Cross member for the pedestal of a picking arm on an orchard platform. It fills a 215 mm gap between two parallel members of 30 × 30 slotted aluminium profile (slot 8), flush with them. At each end an M6 screw comes through the neighbour's slot into the middle of the end face, up to 18 mm deep. In the upper frame it also carries a steel plate on its top face, with seven M6 screws along the centreline at 30.6 mm pitch. Gusset brackets with M6 screws brace its ends from below or above. Count on 1,600 N across the middle when the arm stops hard. It stands in rain, and the depot must be able to replace it. Yearly need: 800.

The neighbours are slotted profile, so the same 30 × 30 section in 6063 gives flush faces and lets plate and brackets hold by nuts in the slots. None of their screws then needs a drilled hole, and the 30.6 mm pitch needs no marking out.

The piece is sawn to 215 mm. Its Ø5 core bore is already the tapping size for M6, so each end is simply tapped 18 mm deep: three screw diameters of thread in soft aluminium.

With 1,600 N at mid-span the bending moment is 1,600 × 215 / 4 = 86 N m. Counting only the section's four solid corners, that gives about 50 MPa, well below this alloy's yield. The depot can make a spare with a saw and a tap.

CAD program (CadQuery, mm):

```python
"""Short rail."""

import cadquery as cq

PROFILE, PROFILE_BORE, SLOT_W, SLOT_LIP, SLOT_ROOM, SLOT_FLOOR = 30, 5, 8.2, 2.2, 16.5, 6  # 30 series, slot 8
PLATE_X = 275
RAIL_THREAD = 18
RAIL_X = PLATE_X - 2 * PROFILE

length = RAIL_X

side = PROFILE / 2
half = [
    (SLOT_W / 2, side),
    (SLOT_W / 2, side - SLOT_LIP),
    (SLOT_ROOM / 2, side - SLOT_LIP),
    (SLOT_ROOM / 2, SLOT_FLOOR + 4),
    (SLOT_ROOM / 2 - 4, SLOT_FLOOR),
]
slot = (
    cq.Workplane("XY")
    .polyline([*half, *[(-x, y) for x, y in half[::-1]]])
    .close()
    .extrude(length)
)

bar = cq.Workplane("XY").rect(PROFILE, PROFILE).extrude(length).edges("|Z").fillet(2)
for a in (0, 90, 180, 270):
    bar = bar.cut(slot.rotate((0, 0, 0), (0, 0, 1), a))

result = (
    bar.faces(">Z").workplane(origin=(0, 0, 0)).hole(PROFILE_BORE)
    .faces(">Z").workplane(origin=(0, 0, 0)).hole(6, RAIL_THREAD)
    .faces("<Z").workplane(origin=(0, 0, 0)).hole(6, RAIL_THREAD)
)
```
